One tray beside a router's bed has to carry a drag chain and hold every outside connection. It hangs under a side beam 40 mm wide that takes M5 screws anywhere along its middle. From the beam's inner edge and the machine's middle, the chain, 66 mm wide, runs 158 mm out; its bracket takes two M5 at 141 and 175 mm out, 44 mm to the rear, and the chain lies rearward to about 470 mm. Seven M16 fittings and one M20 must face outward, clear of the chain's bracket: six electrical ones in front, two hose unions behind, which may drip. Two M5 earth studs stand 151 mm out, 86 and 126 mm to the front. A cover over the sockets takes two M5 from below, 86 mm out, 96 and 196 mm to the front. 300 a year.

Chain floor and connector panel can be one sheet: 3 mm 5052-H32, laser-cut and folded. The floor is 222 mm wide and 700 mm long, from 246 mm in front of the middle to 454 behind it. At the rear end of travel the last link overhangs by about 16 mm.

The outer edge is folded up 36 mm as the panel, with fittings centred 21 mm above the floor in holes 0.3 mm over their threads. The hose unions come last toward the rear, and six 6 mm drain holes in the floor around them keep drips from the sockets.

Six screws hold only the inner edge, so both ends are folded down 30 mm as brackets against sagging. They stop short of the panel's bend, which leaves the brake room for each fold. Bracket and studs use pressed-in nuts. The tray is too long to tumble, so its edges are brushed.

CAD program (CadQuery, mm):

```python
"""Y chain tray. Its outer wall is the machine's connector panel: sockets in front under the hood, hose unions behind them over the drains."""

import cadquery as cq

CLEARANCE = {3: 3.4, 4: 4.5, 5: 5.5, 6: 6.6, 8: 9.0}
CLINCH_HOLE = 6.4  # self-clinching nut M5
EDGE_BREAK = 0.3
CELL = 40
FRAME = 1000
SPAN = FRAME - 2 * CELL
GANTRY_Y = 131
LINK = 46
UPPER_LINKS = 4
LOWER_LINKS = {"x": 5, "y": 6}  # each gives 92 of travel away from the bend
CHAIN_LAG = {axis: LINK * (lower - UPPER_LINKS) for axis, lower in LOWER_LINKS.items()}  # the lower run is so much longer than the upper
CHAIN_END_SCREW = 33
CHAIN_END_SCREWS = 34
Y_CHAIN_X, Y_CHAIN_PIN = 618, 38
SHEET, BEND_RADIUS, SHEET_CORNER = 3, 4, 4
Y_TRAY, Y_TRAY_WIDTH, Y_TRAY_WALL, Y_TRAY_SCREWS = (-246, 454), 222, 36, range(-229, 438, 133)
Y_TRAY_RIB, Y_TRAY_RIB_END = 30, 200  # both ends are folded down as brackets
BEND_RELIEF = SHEET + BEND_RADIUS + 1  # a bend stops so far short of the flange across it
DRAIN, DRAINS = 6, [(x, y) for x in (176, 190, 204) for y in (-50, -14)]  # under the hose unions
HOOD_X = 103
HOOD_SCREWS = (-196, -96)
HOOD_SCREW_OUT = 17
SOCKET_UP = 21
SOCKET_PLAY = 0.3
SOCKETS = {  # place along the tray, thread
    "switches": (-221, 16), "y left": (-195, 16), "y right": (-169, 16), "spindle": (-140, 20), "z": (-111, 16), "x": (-85, 16),
    "coolant out": (-28, 16), "coolant in": (-1, 16)}
TRAY_EARTHS = [(151, -126), (151, -86)]

Y_CHAIN_FIXED = GANTRY_Y + Y_CHAIN_PIN - CHAIN_LAG["y"]
HOOD_HOLES = [(HOOD_X - HOOD_SCREW_OUT, y) for y in HOOD_SCREWS]  # in the tray
Y_TRAY_NUTS = [(Y_CHAIN_X - SPAN / 2 + i * CHAIN_END_SCREWS / 2, Y_CHAIN_FIXED - CHAIN_END_SCREW) for i in (-1, 1)] + TRAY_EARTHS
Y_TRAY_HOLES = [(CELL / 2, y) for y in Y_TRAY_SCREWS]


def drill(plane, points, d):
    return plane.pushPoints(points).circle(d / 2).extrude(-SHEET)


def brush(part, bends):
    """The cut edges of a sheet that is too long for the tumbler."""
    smooth = (SHEET, *bends)  # lengths of the edges across the sheet and along its bends
    return part.edges().filter(lambda edge: all(abs(edge.Length() - length) > 0.001 for length in smooth)).chamfer(EDGE_BREAK)


front, rear = Y_TRAY
wall_length = rear - front - 2 * BEND_RELIEF

ribs = (
    cq.Workplane("YZ")
    .polyline([
        (front, -Y_TRAY_RIB), (front, 0), (rear, 0), (rear, -Y_TRAY_RIB),
        (rear - SHEET, -Y_TRAY_RIB), (rear - SHEET, -SHEET), (front + SHEET, -SHEET), (front + SHEET, -Y_TRAY_RIB)])
    .close()
    .extrude(Y_TRAY_RIB_END)
    .edges("|X and >>Z[-2]").fillet(BEND_RADIUS)
    .edges("|X and >Z").fillet(BEND_RADIUS + SHEET)
    .edges("|Y and <Z").fillet(SHEET_CORNER)
)
wall = (
    cq.Workplane("XZ", origin=(0, front + BEND_RELIEF, 0))
    .polyline([
        (Y_TRAY_RIB_END, -SHEET), (Y_TRAY_WIDTH, -SHEET), (Y_TRAY_WIDTH, Y_TRAY_WALL),
        (Y_TRAY_WIDTH - SHEET, Y_TRAY_WALL), (Y_TRAY_WIDTH - SHEET, 0), (Y_TRAY_RIB_END, 0)])
    .close()
    .extrude(-wall_length)
    .edges(cq.selectors.NearestToPointSelector((Y_TRAY_WIDTH - SHEET, (front + rear) / 2, 0))).fillet(BEND_RADIUS)
    .edges("|Y and >X and <Z").fillet(BEND_RADIUS + SHEET)
    .edges("|X and >Z").fillet(SHEET_CORNER)
)

top = cq.Workplane("XY")
panel = cq.Workplane("YZ", origin=(Y_TRAY_WIDTH, 0, 0))

part = ribs.union(wall).cut(drill(top, DRAINS, DRAIN))
part = brush(part, (Y_TRAY_RIB_END, wall_length))
part = part.cut(drill(top, Y_TRAY_HOLES + HOOD_HOLES, CLEARANCE[5]))
part = part.cut(drill(top, Y_TRAY_NUTS, CLINCH_HOLE))
for y, d in SOCKETS.values():
    part = part.cut(drill(panel, [(y, SOCKET_UP)], d + SOCKET_PLAY))

result = part
```
